We make 140,000 small solenoid pilot valves a year, and each needs a seat that lets in dry air of up to 7 bar, filtered to 5 micrometres, when a plunger lifts 0.25 mm. The seat is held in a 2.0 mm hole, clear for 5.5 mm, that opens in the middle of the flat floor of a 7 mm round room in an aluminium body. At rest a 0.30 N spring holds the plunger's end, 6.4 mm across with a flush 1.6 mm rubber pad at its centre, 0.95 mm above that floor, and the seat must then dent the pad by 0.05 mm and shut off the air.

The spring decides the size of the seat. With a 0.65 mm tip, air lifts the pad with 0.33 mm² × 0.7 MPa = 0.23 N, less than the spring's 0.30 N. A 1 mm tip would give 0.55 N and open by itself.

The orifice is 0.4 mm, or 0.13 mm². With the pad 0.2 mm clear of the tip, the gap round the orifice is π × 0.4 × 0.2 = 0.25 mm², so the orifice sets the flow. It is only 1 mm long, with a 0.8 mm bore behind it, which spares the fine drill a deep hole.

The part is turned from free-cutting brass. Its 2.02 mm shank is pressed into the 2.0 mm hole, led in by a 0.15 mm chamfer, until a 3 mm rim meets the floor. The tip stands 1.0 mm above the rim's underside. The spring and the pad's hardness set the dent; the rim sets the tip's height, so that with a 0.05 mm dent the plunger rests 0.95 mm above the floor and keeps its 0.25 mm lift. The press bears on the flat round the cone and never touches the tip.

CAD program (CadQuery, mm):

```python
"""Nozzle."""

import cadquery as cq

ORIFICE = 0.4
NOZZLE_BORE = 0.8
NOZZLE_D, NOZZLE_L, NOZZLE_RIM, NOZZLE_H, NOZZLE_TIP = 2.02, 2.5, 3, 1, 0.65  # 0.7 MPa lifts the closure with 0.23 N at most
NOZZLE_FOOT, NOZZLE_LEAD = 1.6, 0.15  # it is pressed by the flat round the cone, until the rim seats

nozzle = (
    cq.Workplane("XZ")
    .polyline([
        (0, -NOZZLE_L),
        (NOZZLE_D / 2, -NOZZLE_L),
        (NOZZLE_D / 2, 0),
        (NOZZLE_RIM / 2, 0),
        (NOZZLE_RIM / 2, NOZZLE_H / 2),
        (NOZZLE_FOOT / 2, NOZZLE_H / 2),
        (NOZZLE_TIP / 2, NOZZLE_H),
        (0, NOZZLE_H),
    ])
    .close()
    .revolve(360, (0, 0, 0), (0, 1, 0))
    .faces("<Z").edges().chamfer(NOZZLE_LEAD)
    .faces("<Z").workplane(origin=(0, 0, 0))
    .cboreHole(ORIFICE, NOZZLE_BORE, NOZZLE_L)
)

result = nozzle
```
